Face and cheeks of a tin toy robot, 20,000 a year. Decoration changes with every edition while the tools stay, and the face should still read when the light takes away the print. Datum: the middle of the head's underside.

- A second shell of 0.23 mm sheet forms back, crown and underside. The closed head is 25 wide, 20 deep and 31 high. This piece must be fixed to it.
- That shell has a chin tab, 3.2 wide and 0.23 thick, which turns up in front and hooks into the face about 1 up.
- On each cheek sits a round ear, centred 19.5 up and halfway back. It has four tabs, 2 wide and 0.23 thick, on a radius of 5.5, at the top, bottom, front and rear.
- Brows, eyes, nose and mouth are wanted in relief.

Printing comes first and forming second, so the relief must hardly stretch the sheet. Brows and eyes stand only 0.3 mm proud and the mouth 0.5, with sloping sides and rounded edges. The nose rises to 1.4 mm at its lower end and runs out toward the brows; it is slit underneath. The slit spares the sheet lengthwise only: across the lower end 5.5 mm become 6.4, a stretch of up to 16%, so the print must be looked at there on the first pressings.

The piece is 0.23 mm tinned steel. One stroke embosses the face and turns down both cheeks, with a corner of 1 mm between them. It is 30.5 mm high, so that it fits between crown and underside.

Two tabs at the top edge fold over the crown, and two at the rear of each cheek fold over the back. A slot of 3.7 × 1.1 mm takes the chin tab. Each cheek has four slots of 0.46 × 2.3 mm for its ear.

The model, in CadQuery:

```python
"""Head front."""

from math import radians, tan
import cadquery as cq

TIN = 0.23  # tinplate of the shells
BEND_R = TIN
TAB_R = TIN / 2
TAB_W = 3.2
TAB_L = 2.2
TAB_CORNER_R = 1
TAB_PLAY = 0.15
SLOT_W = TIN + 2 * TAB_R
HEAD_W = 25
HEAD_D = 20
HEAD_H = 31
HEAD_CORNER_R = 1
CROWN_TAB_X = 5.6
BACK_TAB_Z = (8, 25)
CHIN_SLOT = (3.7, 1.1, 1.4)  # wide, high, height of its middle
BROW = (6.3, 25.4, 8.8, 2.2, 0.3)  # x, y, wide, high, proud
EYE = (6.1, 20, 7.6, 4.8, 0.3)
MOUTH = (0, 5.1, 11.2, 4.8, 0.5)
EMBOSS_R = 0.35
NOSE_Z = (9.4, 19)
NOSE_W = 5.5
NOSE_PROUD = 1.4
NOSE_R = (NOSE_W**2 / 4 + NOSE_PROUD**2) / (2 * NOSE_PROUD)
NOSE_TIP_R = 0.4
NOSE_SLIT = 0.4
EAR_Z = 19.5
EAR_D = 11.4
EAR_TAB_W = 2
EAR_TAB_R = (EAR_D - TIN) / 2 - 0.05
X, Y, Z = cq.Vector(1, 0, 0), cq.Vector(0, 1, 0), cq.Vector(0, 0, 1)
SIDES = (1, -1)


def tab(root, heading, toward):
    """Through what the tab holds, then flat over it. Leaves a sheet's edge at root, in the middle of its thickness."""
    strip = (
        cq.Workplane("XY")
        .moveTo(0, -TIN / 2)
        .lineTo(TIN / 2, -TIN / 2)
        .tangentArcPoint((TAB_R + TIN, TAB_R + TIN))
        .vLine(TAB_L)
        .hLine(-TIN)
        .vLine(-TAB_L)
        .tangentArcPoint((-TAB_R, -TAB_R))
        .hLineTo(0)
        .close()
        .extrude(TAB_W / 2, both=True)
        .edges("|X and >Y")
        .fillet(TAB_CORNER_R)
    )
    plane = cq.Plane(origin=root, xDir=heading, normal=heading.cross(toward))
    return cq.Workplane(obj=strip.val().moved(cq.Location(plane)))


def level(z):
    """The edges that lie flat at height z."""
    return cq.selectors.BoxSelector(
        (-HEAD_W, -HEAD_H, z - 1e-3), (HEAD_W, 2 * HEAD_H, z + 1e-3), boundingbox=True
    )


def face_form(inset, back, low, high):
    """Face and cheeks, lying face up: the outside, or with inset the inside."""
    top, lean = HEAD_D / 2 - inset, inset * tan(radians(22.5))
    form = (
        cq.Workplane("XY", origin=(0, low, back))
        .box(HEAD_W - 2 * inset, high - low, top - back, centered=(True, False, False))
        .edges("|Y and >Z")
        .fillet(HEAD_CORNER_R - inset)
    )
    for x, y, wide, tall, proud in (BROW, EYE, MOUTH):
        outline = (
            cq.Sketch()
            .push(list({(x, y), (-x, y)}))
            .rect(wide - 2 * lean, tall - 2 * lean)
            .reset()
            .vertices()
            .fillet(proud + EMBOSS_R - lean)
        )
        form = form.union(
            cq.Workplane("XY", origin=(0, 0, top)).placeSketch(outline).extrude(proud, taper=45)
        )
    for proud in sorted({BROW[4], EYE[4], MOUTH[4]}):
        form = form.edges(level(top + proud)).fillet(EMBOSS_R - inset)
    nose_low = NOSE_Z[0] - TIN + inset
    nose = (
        cq.Workplane("XZ", origin=(0, nose_low, 0))
        .moveTo(0, HEAD_D / 2 + NOSE_PROUD - NOSE_R)
        .circle(NOSE_R - inset)
        .workplane(offset=nose_low - NOSE_Z[1])
        .moveTo(0, HEAD_D / 2 + TIN / 4 - NOSE_TIP_R)
        .circle(NOSE_TIP_R - inset)
        .loft()
    )
    return form.union(nose)


def head_front_shell():
    """Lies face up: y is the head's height, z points forward."""
    back, face, cheek = TIN - HEAD_D / 2, (HEAD_D - TIN) / 2, (HEAD_W - TIN) / 2
    shell = (
        face_form(0, back, TIN, HEAD_H - TIN)
        .cut(face_form(TIN, back - 1, -1, HEAD_H + 1))
        .edges("|X and <Z")
        .fillet(2 * BEND_R)
    )
    for s in SIDES:
        shell = shell.union(tab((s * CROWN_TAB_X, HEAD_H - TIN, face), Y, Z * -1))
        for y in BACK_TAB_Z:
            shell = shell.union(tab((s * cheek, y, back), Z * -1, X * -s))
    return shell


def face_slots():
    """Under the nose, and for the chin tab."""
    return (
        cq.Workplane("XY")
        .moveTo(0, NOSE_Z[0] - NOSE_SLIT / 2)
        .rect(NOSE_W + NOSE_SLIT, NOSE_SLIT)
        .moveTo(0, CHIN_SLOT[2])
        .rect(*CHIN_SLOT[:2])
        .extrude(HEAD_D)
    )


def ear_slots():
    return (
        cq.Workplane("YZ", origin=(0, EAR_Z, 0))
        .polarArray(EAR_TAB_R, 0, 360, 4)
        .rect(SLOT_W, EAR_TAB_W + 2 * TAB_PLAY)
        .extrude(HEAD_W, both=True)
    )


result = head_front_shell().cut(face_slots()).cut(ear_slots())
```
